- In a bell's cabin the pilot moves a small master arm. This link joins its elbow motor to its forearm-roll motor.
- Datum: the elbow axis (z) and the outer face of the elbow motor's flange, with z positive away from the motor.
- Flange: 84 mm across, two M6 threads at y = ±20. The motor's 90 mm case lies behind it, down to z = −62.5.
- Roll axis: along x, at z = −31.25, halfway along the elbow motor.
- Roll motor: 60 mm across, seated at x = 62, two M6 threads at y = ±20, screwed from the elbow's side.
- Load: the elbow motor's peak of 48 N m. Keep it light, as the pilot carries it.
- Dry air. Two a year.

The roll axis has to cross the elbow axis halfway along the motor, so the link leaves the flange and folds back beside the case. A single bend in 6.35 mm 5052-H32 sheet is light and needs no weld.

It is 60 mm wide. The second leg's inner face is at x = 55.65, which is 10.6 mm off the case and leaves 4.6 mm over M6 screw heads. The bend's 10 mm inside radius starts at x = 45.65, clear of the flange's 42 mm radius.

Each leg has two 6.6 mm holes, drilled after bending. Once fitted, the elbow motor hides the roll motor's screws, so the roll motor goes on first.

At 48 N m the second leg twists with 3 × 48,000 / (60 × 6.35²) = 60 MPa.

The model, in build123d:

```python
"""Master elbow."""

import math
from build123d import *

T6 = 6.35
CLEAR = {3: 3.4, 4: 4.5, 5: 5.5, 6: 6.6, 8: 9, 10: 11, 12: 13.5}  # ISO 273


def grid(us, vs):
    return [(u, v) for u in us for v in vs]


def both(size):
    return (-size, size) if size else (0,)


MASTER_STEP = 62
MASTER_W = 60
MASTER_DRIVE = (90, 54, 8, 20, 6)
DRIVE_GAP = 0.5
WAYS = {"+x": (1, 0, 0), "-x": (-1, 0, 0), "+y": (0, 1, 0), "-y": (0, -1, 0), "+z": (0, 0, 1), "-z": (0, 0, -1)}
FACING = {"+x": Rot(0, 90, 0), "-x": Rot(0, -90, 0), "+y": Rot(-90, 0, 0), "-y": Rot(90, 0, 0), "+z": Rot(0, 0, 0), "-z": Rot(180, 0, 0)}
BELOW = (Align.CENTER, Align.CENTER, Align.MAX)
CENTRE = [(0, 0)]


def spots(way, level, points=CENTRE):
    """Places on the face that looks that way, each with z out of the face; points give the other two coordinates."""
    k = "xyz".index(way[1])
    return [Pos(*p[:k], level, *p[k:]) * FACING[way] for p in points]


def across(axis, level):
    return {"x": Plane.YZ.offset(level), "y": Plane.XZ.offset(-level), "z": Plane.XY.offset(level)}[axis]


def rounded_path(corners, closed=True):
    """Lines through the corners (u, v) or (u, v, radius), with an arc at each that has a radius."""
    points, stops = [Vector(*c[:2]) for c in corners], []
    for k, (p, c) in enumerate(zip(points, corners)):
        if len(c) < 3 or not c[2]:
            stops.append([p])
            continue
        a, b = (points[k - 1] - p).normalized(), (points[(k + 1) % len(points)] - p).normalized()
        half = math.acos(a.dot(b)) / 2
        stops.append([p + a * c[2] / math.tan(half), p + (a + b).normalized() * c[2] * (1 / math.sin(half) - 1), p + b * c[2] / math.tan(half)])
    edges = []
    for k, stop in enumerate(stops):
        if len(stop) == 3:
            edges.append(Edge.make_three_point_arc(*stop))
        following = stops[(k + 1) % len(stops)][0]
        if (closed or k + 1 < len(stops)) and (following - stop[-1]).length > 1e-6:
            edges.append(Edge.make_line(stop[-1], following))
    return Wire(edges)


def outline(corners):
    return Face(rounded_path(corners))


def pad(axis, low, high, corners, mode=Mode.ADD):
    with BuildSketch(across(axis, low)) as section:
        add(outline(corners))
    extrude(section.sketch, high - low, dir=WAYS["+" + axis], mode=mode)


def drilled(places, d, depth):
    with Locations(*places):
        Cylinder(d / 2, depth, align=BELOW, mode=Mode.SUBTRACT)


def bend_radius(t):
    return round(1.6 * t)


def folded(line, t, width):
    """A strip along y, bent square at the corners of its middle line (x, z)."""
    points = [Vector(*p) for p in line]
    ways = [(b - a).normalized() for a, b in zip(points, points[1:])]
    lefts = [Vector(-w.Y, w.X) * t / 2 for w in ways]
    sides = []
    for s in (1, -1):
        side = [(*tuple(points[0] + lefts[0] * s)[:2], 0)]
        for k in range(1, len(ways)):
            inner = ways[k - 1].cross(ways[k]).Z * s > 0
            side.append((*tuple(points[k] + (lefts[k - 1] + lefts[k]) * s)[:2], bend_radius(t) + (0 if inner else t)))
        sides.append(side + [(*tuple(points[-1] + lefts[-1] * s)[:2], 0)])
    pad("y", -width / 2, width / 2, sides[0] + sides[1][::-1])


def drive_bolts(drive):
    return [(0, v) for v in both(drive[3])]


def drive_length(drive):
    return drive[1] + DRIVE_GAP + drive[2]


MASTER_ELBOW = (MASTER_STEP - T6, -drive_length(MASTER_DRIVE) / 2)


def master_line(out, up):
    return [(-15, T6 / 2), (out + T6 / 2, T6 / 2), (out + T6 / 2, up + math.copysign(15, up))]


def master_bracket(out, up):
    with BuildPart() as bracket:
        folded(master_line(out, up), T6, MASTER_W)
        drilled(spots("+z", T6, drive_bolts(MASTER_DRIVE)), CLEAR[6], T6)
        drilled(spots("+x", out + T6, grid(both(MASTER_DRIVE[3]), (up,))), CLEAR[6], T6)
    return bracket.part


result = master_bracket(*MASTER_ELBOW)
```
